- Closes the tail of a sliding jaw and holds the feed screw endways, so that screw and jaw travel together.
- Heights are from the surface the jaw slides on; widths from the jaw's centre line.
- The jaw's end face is 76 wide and 80 high. A T-slot opens in it: 44 wide up to 15, then 60 wide up to 31.5.
- Screw axis at height 16. The screw turns in a composite bush, 23 outside, with a barrel of 15 and a flange of 30 × 1.5.
- Between the screw's outer flange, 29 across, and its inner collar there is 17.8 mm, which must include 0.3 of play.
- M10 threads wait in the jaw at height 43, 24 either side.
- Load: 10 kN outwards from the jaw to the screw's flange.
- It must not drag on the sliding surface. 75 a year.

17.8 less the bush's flange and the play leaves 16 mm, and that sets the thickness. It is enough because the load has little leverage. The jaw's end face begins 1 mm above the screw's flange and, low down, 7.5 mm to each side of it, so the plate works mostly in shear.

The work's load presses the plate and the screw's flange together, so the two M10 screws carry only the pull that draws the jaw back. Their holes are 11 mm.

The plate is as wide as the jaw but 79.5 high. It stops 0.5 mm above the sliding surface and cannot drag. Only 4 mm of metal remains under the bush's bore, on the side where the slot is open behind it.

C45 bar is milled to size, drilled, and reamed to 23 for the pressed bush. A countersink on the outer side clears the radius under the bush's flange.

The part in CadQuery (millimetres):

```python
"""End plate."""

import cadquery as cq

BUSH_WALL = 1.5
JAW_W = 76
JAW_H = 80
FEED_D = 20
FEED_Z = 16
PLATE_T, PLATE_LIFT, PLATE_BOLT = 16, 0.5, (10, 35)
PLATE_BOLTS = [(side * 24, 43) for side in (-1, 1)]
CLEAR = {8: 9, 10: 11, 12: 13.5, 20: 22}


plate = (
    cq.Workplane("XY")
    .center(0, (JAW_H + PLATE_LIFT) / 2)
    .rect(JAW_W, JAW_H - PLATE_LIFT)
    .extrude(PLATE_T)
    .faces(">Z")
    .workplane(origin=(0, 0, PLATE_T))
    .pushPoints([(0, FEED_Z)])
    .cskHole(FEED_D + 2 * BUSH_WALL, FEED_D + 4 * BUSH_WALL, 90)
    .pushPoints(PLATE_BOLTS)
    .hole(CLEAR[PLATE_BOLT[0]])
)

result = plate
```
